- Blocks radio noise at the front of an optical module, where two metal fibre barrels pass through the shell.
- Datum: the plane of the barrels' axes and the centre between them.
- Barrels: 2.9 mm in diameter, 6.25 mm apart.
- Shell opening: floor 3.45 mm below, roof 3.45 mm above; half-width 5.3 mm at the floor and 5.45 mm at the roof. The roof is a separate lid, closed last.
- Room along the barrels: 1.35 mm between a wall in front and 4.1 mm collars behind.
- Behind the collars, which are 0.6 mm long, sits a loose clamp block 1.5 mm long, its top 2.75 mm above the axes. It must be pressed down when the lid closes.
- 0 to 70 °C; 100,000 a year.

One soft conductive piece can do both jobs: seal the section and press the block. I use silicone filled with nickel-graphite, transfer moulded.

The wall is 1.0 mm thick in its 1.35 mm seat, so the rubber has room to bulge when squeezed. It is 7.3 mm high in a 6.9 mm opening, 0.2 mm over at floor and roof, and about as much too wide at the sides. The barrel holes are 2.8 mm, so they stretch over the 2.9 mm barrels and make contact all round.

From the top edge a lip 6 mm wide runs back 3.1 mm in all, over the collars and the full length of the block. It is 0.9 mm thick where the lid leaves 0.7 mm. That 22% squeeze keeps the block down without a screw or spring.

The part in FreeCAD (millimetres):

```python
"""EMI gasket. A wall that fills the shell's whole section round both barrels; its lip presses the retainer down."""

import FreeCAD as App
import Part
from FreeCAD import Vector

HEIGHT = 8.5
SINK_Z = 3  # the face on which the host's heat sink rides
LABEL_Z = SINK_Z + HEIGHT
AXIS_Z = SINK_Z + HEIGHT / 2
PLAY = 0.05
PLATE = 0.8
FLOOR_Z, ROOF_Z = SINK_Z + PLATE, LABEL_Z - PLATE
PORT_Y = 6.25 / 2
BARREL_D = 2.9
COLLAR_L = 0.6
GASKET_T = 1
GASKET_LIP_W = 6
SQUEEZE = 0.2
RETAINER_T = 1.5
RETAINER_Z1 = 10
SEAT_Y = 5.5
BOTH = (-1, 1)

bottom, top = FLOOR_Z - SQUEEZE - AXIS_Z, ROOF_Z + SQUEEZE - AXIS_Z
lip_bottom = RETAINER_Z1 - AXIS_Z

lip = Part.makeBox(
    GASKET_LIP_W, top - lip_bottom, GASKET_T + COLLAR_L + RETAINER_T, Vector(-GASKET_LIP_W / 2, lip_bottom, 0)
)

corners = [
    Vector(-SEAT_Y, bottom, 0),
    Vector(SEAT_Y, bottom, 0),
    Vector(SEAT_Y + SQUEEZE, top, 0),
    Vector(-SEAT_Y - SQUEEZE, top, 0),
]
gasket = Part.Face(Part.makePolygon(corners + corners[:1])).extrude(Vector(0, 0, GASKET_T))
gasket = gasket.makeFillet(0.5, [e for e in gasket.Edges if e.BoundBox.ZLength > GASKET_T / 2])
for side in BOTH:
    gasket = gasket.cut(Part.makeCylinder(BARREL_D / 2 - PLAY, GASKET_T, Vector(side * PORT_Y, 0, 0)))
gasket = gasket.fuse(lip).removeSplitter()

result = gasket
Part.show(result)
```
